At 3,300 a year, this is the most numerous piece of a small indoor tracked vehicle: one link of an endless track, 13 mm from hinge to hinge and at most 40 wide. Steel pins, 2.0 x 35 with a 2.1 knurl over 6 mm near one end, join the links and must not creep out. The track runs round cogs 9.2 wide with 13 round pockets of radius 2.85, on a pitch radius of 27.2, and teeth that stand 1.3 beyond it; the ground is 4 below the pin line. Plates beside the cog, 10 apart, come within 6.4 of the pin line on the inner side. Two stalled motors pull with 6 N, and a hand on the vehicle can press 56 N through one link. The track must stay on its cogs when the vehicle turns on the spot.

Each link has a middle lug 10 wide and a fork round the next lug, with 0.3 of play a side. The lug's knuckle, radius 2.7, is also what the cog's pocket drives, so the pins need no rollers. A recess 2.4 deep between the knuckles makes room for the tooth.

Two guide lugs, 4.4 high, straddle the cog with 0.4 a side. They taper from 3 to 1.5 thick, so a link that wanders in a turn is steered back, and they stay clear of the plates.

PLA is printed tread down, which lays the track's pull along the layers. Holes printed lying down come out oval, so two are drilled: 2.1 in the lug, where the pin turns, and 2.0 in one arm, where the knurl bites. The other arm only passes the pin. The lug's hole sits 0.05 toward the fork, which takes up its play and keeps the pitch at 13 under pull.

CAD program (build123d, mm):

```python
"""Track link. The lug turns on the pin at the origin; the fork grips the next pin. The tread faces +z."""

from build123d import *

LEAD = 0.4
PITCH = 13
LINK_W, LUG_W, LUG_PLAY = 36, 10, 0.3
TREAD, KNUCKLE_R, TREAD_START, TREAD_END = 4, 2.7, 3.1, 12.6
PIN_D = 2
PIN_FREE = 2.1
PIN_PASS = 2.2
LUG_SHIFT = (PIN_FREE - PIN_D) / 2  # the lug's hole lies toward the fork by its play, so that the pitch holds under pull
TOOTH_ROOM, GUIDE_H, GUIDE_T, GUIDE_TIP, GUIDE_TAPER = 2.4, 4.4, 3, 2.4, 1.5  # inner face of a link
X = Vector(1, 0, 0)
Y = Vector(0, 1, 0)
CUT = Mode.SUBTRACT
FOOT = (Align.CENTER, Align.CENTER, Align.MIN)


def facing(point, way, across=None):
    """A place at point whose z runs along way."""
    way = Vector(way)
    return Location(Plane(point, across or (Y if abs(way.X) > 0.9 else X), way))


def block(xs, ys, zs, mode=Mode.ADD):
    with Locations((sum(xs) / 2, sum(ys) / 2, sum(zs) / 2)):
        Box(*(abs(b - a) for a, b in (xs, ys, zs)), mode=mode)


def boss(point, way, d, length, lead=0, mode=Mode.ADD):
    """A round boss from point along way, with a chamfer at its end."""
    with Locations(facing(point, way)):
        Cylinder(d / 2, length - lead, align=FOOT, mode=mode)
        if lead:
            with Locations((0, 0, length - lead)):
                Cone(d / 2, d / 2 - lead, lead, align=FOOT, mode=mode)


def bore(point, way, d, depth, lead=0):
    """A hole from point along way, with a lead-in at its mouth."""
    with Locations(facing(point, way)):
        Cylinder(d / 2, depth, align=FOOT, mode=CUT)
        if lead:
            Cone(d / 2 + lead, d / 2, lead, align=FOOT, mode=CUT)


def outline(plane, points, inset=0):
    with BuildSketch(plane) as sketch:
        Polygon(*points, align=None)
        if inset:
            offset(amount=-inset, kind=Kind.INTERSECTION)
    return sketch.sketch


def prism(plane, points, half, inset=0, mode=Mode.ADD):
    extrude(outline(plane, points, inset), amount=half, both=True, mode=mode)


fork = LUG_W / 2 + LUG_PLAY
notch = PITCH - TREAD_START
slope = [(0, TREAD - 0.4), (0, 0), (2.2, 2)]
with BuildPart() as link:
    with BuildSketch():
        with Locations((TREAD_START, 0)):
            Rectangle(TREAD_END - TREAD_START, LINK_W, align=(Align.MIN, Align.CENTER))
        with Locations((notch, 0)):
            Rectangle(PITCH, 2 * fork, align=(Align.MIN, Align.CENTER), mode=CUT)
        with Locations((PITCH - TREAD_END, 0)):
            Rectangle(TREAD_START, LUG_W, align=(Align.MIN, Align.CENTER))
    extrude(amount=TREAD)
    # Room for a cog's tooth between the knuckles
    block((KNUCKLE_R, PITCH), (-LUG_W / 2, LUG_W / 2), (0, TOOTH_ROOM), CUT)
    # Slopes from the tread carry the knuckles as they are printed
    boss((0, -LUG_W / 2, 0), Y, 2 * KNUCKLE_R, LUG_W)
    prism(Plane.XZ, [(PITCH - TREAD_END - x, z) for x, z in [(0, TREAD), (0, 0), (2.1, 2)]], LUG_W / 2)
    for side in (-1, 1):
        boss((PITCH, side * fork, 0), side * Y, 2 * KNUCKLE_R, LINK_W / 2 - fork)
        prism(Plane.XZ.offset(side * (LINK_W / 2 + fork) / 2), [(TREAD_END + x, z) for x, z in slope], (LINK_W / 2 - fork) / 2)
        # Guide lugs straddle the cog; their tapered inner faces and edges steer a wandering link onto it
        for z, half, taper, bevel in ((0, PITCH / 2 - TREAD_START - LEAD, 0, GUIDE_TAPER), (-GUIDE_H, GUIDE_TIP / 2, GUIDE_TAPER, GUIDE_TAPER / 2)):
            with BuildSketch(Plane.XY.offset(z)) as guide:
                with Locations((PITCH / 2, side * (LUG_W + GUIDE_T + taper) / 2)):
                    Rectangle(2 * half, GUIDE_T - taper)
                chamfer(guide.vertices().group_by(Axis.Y)[0 if side > 0 else -1], bevel)
        loft(ruled=True)
    for side, d in ((-1, PIN_D), (1, PIN_PASS)):
        bore((LUG_SHIFT, side * LUG_W / 2, 0), -side * Y, PIN_FREE, LUG_W / 2, 0.3)
        bore((PITCH, side * LINK_W / 2, 0), -side * Y, d, LINK_W / 2 - fork, 0.3)
    bore((PITCH, fork, 0), Y, PIN_PASS, LEAD, 0.3)

result = link.part
```
